This is the outer half of the flexible cover over a suit's right shoulder joint. It keeps fingers and dust out while the arm swings.

Datum: x along the arm from the upright shoulder swivel, y = 0 the arm's middle plane, z up. The lift axis crosses at x = 60, z = 0. Round the swivel stands a knuckle 24 mm wide. Two side plates have outer faces 16.1 mm from the middle plane and round hubs of 32 mm radius on the lift axis. Screw heads there reach 19.9 mm, and a lobe on the plates reaches 44 mm from the axis, 61° up from the arm's line. A rubber buffer 22 mm across sits between the plates at that lobe and reaches 46 mm from the axis. A gas spring 15 mm across also runs between the plates; with the arm rising at 10°, its underside is at z = -10.3 at x = 125 and at z = -3.3 at x = 146.

The panel meets its inner twin and the link's cover at y = 0, and the sleeve at x = 162. Its upper edge and the sleeve's seam are sewn. Underneath, the cover opens for washing: there the panel's edge only butts against its neighbours, and one hook-and-loop tab 16 mm long holds it, at x = 64. The next tab is on the sleeve, at x = 182. From the cover's rest shape, with the arm rising at 10°, the top must lengthen by about 80 mm and the underside by 35 mm. The cover is washed often. 500 a year.

Flat cloth would pull tight as soon as the arm dropped, so the spare length has to be stored in the panel. I use 1 mm polyester cover fabric, stretched over a form with its pleats folded in, heat-set there at about 180 °C and trimmed at its seams, which shapes it without darts. Cloth that was only stretched would spring back.

Four inward pleats, at x = 25, 104, 125 and 146, hold roughly 100 mm of spare cloth on top and underneath. That covers the 80 and 35 mm asked for; how well they unfold is to be tested. None sits over the lift axis, where screw heads leave no depth for a fold.

The first pleat's floor is 14.5 mm from the middle plane, the other three's 17.7 mm. With the cloth's thickness taken off, they clear the knuckle by 1.5 mm and the side plates by 0.6 mm. Underneath, the last two clear the gas spring by about 0.5 mm. The top rises to about 46 mm past the lift axis, to pass over the plates' lobe and the buffer. The buffer's top stands at 44.1 mm in the rest shape, which leaves less than 1 mm under the cloth. With the arm rising at 29° it stands at 46 mm, over 1 mm higher than the cloth's inside, so the two rub. How the cloth wears there is to be tested.

One tab alone doesn't keep fingers out. Between it and the sleeve's first tab, 102 mm of the lower edge only butts, and a finger could reach the moving plates and the spring. So a flap of 0.3 mm polyester cloth, heat-set in the same folds, is sewn outside the whole lower edge. It laps 14 mm over the neighbours' edges, just within the first pleat's floor, and runs 11 mm past the sleeve's seam, to 1 mm short of the sleeve's tab. It is cut away under the panel's own tab, and laps only 4 mm beside the band that closes the link's cover. The folds are open by 2 mm on the outside, and the flap leaves 1.2 mm of that. Inside the cover it would leave only about 0.2 mm of the 0.5 mm beside the gas spring, which could catch it.

Eight hook-and-loop spots, 12 mm long and 10 mm wide, hold the flap down between the pleats: at x = -12, 12, 35, 94, 114, 135 and 155, and one on the front at z = -35. Like the tab, they are pieces of their own and not in the model. I ask the designer of the inner twin and the link's cover to sew the other halves on there, 3 to 13 mm from the edge. Across the first pleat the spots stand 11 mm apart. If that pleat alone gives the 35 mm asked for underneath, 46 mm of the flap's edge hangs free, and a finger worked in sideways under it could still pass. How well the flap keeps fingers out there is to be tested.

The model, in CadQuery:

```python
"""Right gaiter outer."""

import math
import cadquery as cq

TURN = 57  # the knuckle, inward from the link's line
CLOTH = 1
ELBOW_R = 34
SLEEVE_ROWS = [  # along link and arm from the shoulder swivel; the sides are outer and inner
    (-125, -22, 22, -39, 0, 43, 4), (-98, -23, 23, -40, 0, 43, 4), (-60, -23, 23, -45, 0, 40, 4), (-20, -23, 23, -53, 0, 37, 4),
    (0, -27, 22, -53, 0, 37, 4), (22, -24, 22, -48, 0, 38, 4), (45, -23, 23, -44, 2, 45, 4), (80, -23, 23, -42, 5, 46, 4), (115, -22, 22, -27, 10, 45, 3.8),
    (150, -22, 22, -17, 16, 44, 3.4), (200, -22, 22, -3, 24, 49, 3.4), (255, -22, 22, 6, 35, 66, 3.2), (314, -21, 21, 19, 44, 73, 3.4)]
SLEEVE_EDGE = 9
SEAM_ARM = 162  # ahead of the shoulder swivel; the panels are set on forms in place of darts, and butted with a flatlock seam
PLEATS = [(25, 14.5, -28, 27), (104, 17.7, -18, 28), (125, 17.7, -12, 28), (146, 17.7, -5, 32)]
PLEAT_GAP, PLEAT_R, PLEAT_FLOOR = 2, 3, 0.8
# A flap of thin cloth outside the lower edge keeps fingers out; it folds with the pleats
GUARD_T, GUARD_PLAY = 0.3, 0.1  # its loose part stands so far off the cover
GUARD_SEWN, GUARD_LAP, GUARD_END = (-6, -1), 14, 173  # y of the sewn strip and of the free edge, within the first pleat's floor; x, 1 short of the sleeve's tab
TAB_ROOM, BAND_ROOM = (55.5, 72.5), (4, -10.5)  # cut away for the tab, along x; and for the link cover's band, from this y and z
SECTIONS = 12  # lofted steps in each stretch of the sleeve


def cos(degrees):
    return math.cos(math.radians(degrees))


def sin(degrees):
    return math.sin(math.radians(degrees))


def eased(rows, at):
    """The row at that place, on curves that pass through the given rows and never overshoot them."""
    rates = [[(v - u) / (b[0] - a[0]) for u, v in zip(a, b)] for a, b in zip(rows, rows[1:])]
    slopes = [rates[0], *([2 * p * q / (p + q) if p * q > 0 else 0 for p, q in zip(a, b)] for a, b in zip(rates, rates[1:])), rates[-1]]
    k = max(i for i in range(len(rows) - 1) if rows[i][0] <= at or not i)
    h = rows[k + 1][0] - rows[k][0]
    t = (at - rows[k][0]) / h
    return [(1 + 2 * t) * (1 - t) ** 2 * a + t * (1 - t) ** 2 * h * p + t * t * (3 - 2 * t) * b + t * t * (t - 1) * h * q
            for a, b, p, q in zip(rows[k], rows[k + 1], slopes[k], slopes[k + 1])]


def blended(four, t):
    """The ring at t, from 0 to 1, on the cubic through four evenly spaced rings."""
    p = (1 - 3 * t) * (2 - 3 * t) * (1 - t) / 2
    q = 9 * t * (2 - 3 * t) * (1 - t) / 2
    r = 9 * t * (3 * t - 1) * (1 - t) / 2
    s = t * (3 * t - 1) * (3 * t - 2) / 2
    return [a * p + b * q + c * r + d * s for a, b, c, d in zip(*four)]


def outline(points):
    """A closed wire of four Bezier curves."""
    return cq.Wire.assembleEdges([cq.Edge.makeBezier(points[k:k + 6]) for k in range(0, 20, 5)])


def pillow(rows, place, edge, wall):
    """A smooth body through rows, with both ends rounded by edge; with a wall, the room inside it. place gives the frame of each row.
    It has four faces between each two rows, which meet without a crease."""
    first, last = rows[0][0], rows[-1][0]
    marks = [first + edge, *(row[0] for row in rows[1:-1]), last - edge]
    rim = [(edge * (1 - sin(a)), edge * (1 - cos(a))) for a in (90, 60, 30)]
    stations = [*((first + along, inset) for along, inset in rim), *((a + (b - a) * k / 3, 0) for a, b in zip(marks, marks[1:]) for k in range(3)),
                (marks[-1], 0), *((last - along, inset) for along, inset in rim[::-1])]

    def ring(at, inset):
        _, one, other, low, mid, high, full = eased(rows, at)
        plane, corner, flat = cq.Plane(place(at)), 2 ** (-1 / full), full / 4 - 0.45
        handle = 1.2 * (1 - corner)
        top = [(corner, corner), (corner - handle, corner + handle), (flat, 1), (-flat, 1), (handle - corner, corner + handle)]
        quarters = [(c * x - s * y, s * x + c * y) for c, s in ((1, 0), (0, 1), (-1, 0), (0, -1)) for x, y in top]
        return [plane.origin + plane.yDir * ((one + other) / 2 + u * ((other - one) / 2 - inset)) + plane.zDir * (mid + v * ((high - mid if v > 0 else mid - low) - inset))
                for u, v in quarters]

    def inward(i, k):
        if i in (0, len(rings) - 1):
            return cq.Plane(place(stations[i][0])).xDir * (-1 if i else 1)
        along = (rings[i + 1][k] - rings[i][k]).normalized() + (rings[i][k] - rings[i - 1][k]).normalized()
        around = (rings[i][k + 1 - len(rings[i])] - rings[i][k]).normalized() + (rings[i][k] - rings[i][k - 1]).normalized()
        return along.cross(around).normalized()

    rings = [ring(*station) for station in stations]
    net = [[p + inward(i, k) * wall for k, p in enumerate(points)] * 2 for i, points in enumerate(rings)]
    faces = [cq.Face.makeFromWires(outline(points)) for points in (net[0], net[-1])]
    for i in range(0, len(net) - 1, 3):
        stretch = cq.Solid.makeLoft([outline(blended(net[i:i + 4], j / SECTIONS)) for j in range(SECTIONS + 1)])
        faces += [face for face in stretch.Faces() if face.geomType() != "PLANE"]
    return cq.Workplane(obj=cq.Solid.makeSolid(cq.Shell.makeShell(faces)))


def round_the_shoulder(along):
    """The sleeve's middle line in the right knuckle's coordinates: along the link, round the corner and along the arm."""
    reach = ELBOW_R * math.tan(math.radians(TURN / 2))
    if abs(along) >= reach:
        return cq.Location((0, 0, 0), (0, 0, 1), -TURN if along < 0 else 0) * cq.Location((along, 0, 0))
    return cq.Location((reach, ELBOW_R, 0), (0, 0, 1), TURN * (along - reach) / (2 * reach)) * cq.Location((0, -ELBOW_R, 0))


def pleat(along, half, low, high, wall):
    """The room inside a fold, with its round floor."""
    depth = PLEAT_GAP / 2 + wall
    core = (
        cq.Workplane("YZ", origin=(along - depth, 0, (low + high) / 2))
        .rect(2 * (half - wall), high - low - 2 * wall)
        .extrude(2 * depth)
        .edges("|X")
        .fillet(PLEAT_R - wall)
    )
    return (
        cq.Workplane("YZ", origin=(along - depth, 0, 0))
        .rect(60, 140)
        .extrude(2 * depth)
        .cut(core)
        .edges("not |X")
        .filter(lambda e: abs(e.Center().y) < 29 and abs(e.Center().z) < 60)
        .fillet(PLEAT_FLOOR + wall)
    )


def sleeve_body(wall):
    """The arm's cover, with its pleats."""
    body = pillow(SLEEVE_ROWS, round_the_shoulder, SLEEVE_EDGE, wall)
    for row in PLEATS:
        body = body.cut(pleat(*row, wall), clean=False)
    if not wall:  # the cloth bends round the lips of each fold
        flanks = [face for face in body.faces("|X").vals() if face.innerWires()]
        body = body.newObject([edge for face in flanks for edge in face.outerWire().Edges()]).fillet(CLOTH)
    return body


FAR = 400


def between(low, high):
    return cq.Workplane(origin=low).box(*(b - a for a, b in zip(low, high)), centered=False)


def guarded_gaiter():
    """The outer gaiter with its flap. Both are solid when they are joined, and are hollowed together, so that they become one piece."""
    # what the loose part of the flap lies round
    clear = sleeve_body(-GUARD_PLAY).cut(between((-FAR, -FAR, -FAR), (SEAM_ARM - 1, GUARD_SEWN[1], FAR)), clean=False)
    flap = (
        sleeve_body(-GUARD_PLAY - GUARD_T)
        .intersect(between((-FAR, GUARD_SEWN[0], -FAR), (GUARD_END, GUARD_LAP, 0)), clean=False)
        .cut(between((TAB_ROOM[0], -FAR, -FAR), (TAB_ROOM[1], FAR, FAR)), clean=False)
        .cut(between((-FAR, *BAND_ROOM), (0, FAR, FAR)), clean=False)
        .cut(clear, clean=False)
    )
    return (
        sleeve_body(0)
        .intersect(between((-FAR, -FAR, -FAR), (SEAM_ARM, 0, FAR)), clean=False)
        .union(flap, clean=False)
        .cut(sleeve_body(CLOTH), clean=False)
    )


result = guarded_gaiter()
```
